The servo under a drone's rudder turns it directly, through a short metal arm on the hinge line, and the foam rudder needs a hard end that slips over this arm. From the hinge line, the arm has a hub 7 mm in diameter and reaches 16 mm aft; it is 4 mm wide and 3 mm thick. The rudder's foam, to which the part is bonded, has a nose radius of 6.9 mm, ends 45 mm aft and is 3.2 mm thick there. The servo stalls at 0.45 N m and swings 25° each way. Rudder and fin are pushed on together along the hinge line. Six hundred are needed a year.

The part passes up to 0.45 N m from a narrow arm into soft foam, and must slide on and off along the hinge line. A flat plate with a keyhole does both. I cut it by laser from ABS, which bonds well to the foam.

It is 4 mm thick, so the 3 mm arm engages over its full depth. The hub's hole is 7.3 mm, with 0.3 mm of play for easy fitting. The slot is cut 3.8 mm wide, and before the plate is glued to the foam, each one is filed until it just slides onto its 4 mm arm without play, because play there would let the rudder flutter. It is 16.5 mm long, which leaves 0.5 mm at the end. A laser holds only about 0.1 mm in this plate, so a slot drawn at the arm's own width may come out too tight to slide on, or 0.1 mm too wide, which is 0.3 mm of play at the trailing edge. Drawn at 3.8 mm, even the widest slot still has 0.1 mm to file off. At stall the arm pushes with about 46 N on 37 mm² of slot wall, or 1.2 MPa.

The outline follows the rudder's section, so the end face is glued all round the keyhole. Around the hub 3.2 mm of plastic remains, and beside the slot's end about 3 mm.

The model, in CadQuery:

```python
"""Rudder root. The hinge line is the x axis, which points up the fin, and y is aft; the plate's lower face lies at x = 252.5."""

import math
import cadquery as cq

END_Y = 880
FIT = 0.3  # play across a moulded or laser-cut seat
PLATE = 4
EDGE_T = 3.2  # trailing edges are as thin as foam fills
END_GAP = 1
FIN_Z, RUDDER_Y = 251.5, 835
FIN = [(FIN_Z, 720, 880, 20), (485, 772, 880, 13)]  # z, leading edge, trailing edge, thickness
ARM_HUB = 7
ARM_W = 4
TO_FILE = 0.2  # the slot is cut so much narrower than the arm, and filed to fit it
DOG_L = 16


def tail_half(y, front, rear, thick):
    """Half the thickness of a symmetric NACA section at y."""
    u = max((y - front) / (rear - front), 0)
    return 5 * thick * (0.2969 * u ** 0.5 - 0.126 * u - 0.3516 * u ** 2 + 0.2843 * u ** 3 - 0.1036 * u ** 4) + u * EDGE_T / 2


def flap_section(x, radius, length):
    """A control surface's section about its hinge: a round nose and two flats to the trailing edge."""
    lean = math.asin(radius / math.hypot(length, EDGE_T / 2)) - math.atan2(EDGE_T / 2, length)
    side_y, side_z = radius * math.sin(lean), radius * math.cos(lean)
    return (
        cq.Workplane("YZ", origin=(x, 0, 0))
        .moveTo(side_y, side_z)
        .threePointArc((-radius, 0), (side_y, -side_z))
        .lineTo(length, -EDGE_T / 2)
        .lineTo(length, EDGE_T / 2)
        .close()
    )


def fin_row(z):
    share = (z - FIN[0][0]) / (FIN[1][0] - FIN[0][0])
    return [a + (b - a) * share for a, b in zip(*FIN)]


hinge = RUDDER_Y
root = FIN_Z + END_GAP
radius = tail_half(hinge, *fin_row(root)[1:])

plate = flap_section(root, radius, END_Y - hinge).extrude(PLATE)
hub = cq.Workplane("YZ", origin=(root, 0, 0)).circle((ARM_HUB + FIT) / 2).extrude(PLATE)
slot = (
    cq.Workplane("YZ", origin=(root, 0, 0))
    .center((DOG_L + 0.5) / 2, 0)
    .rect(DOG_L + 0.5, ARM_W - TO_FILE)
    .extrude(PLATE)
)

result = plate.cut(hub).cut(slot)
```
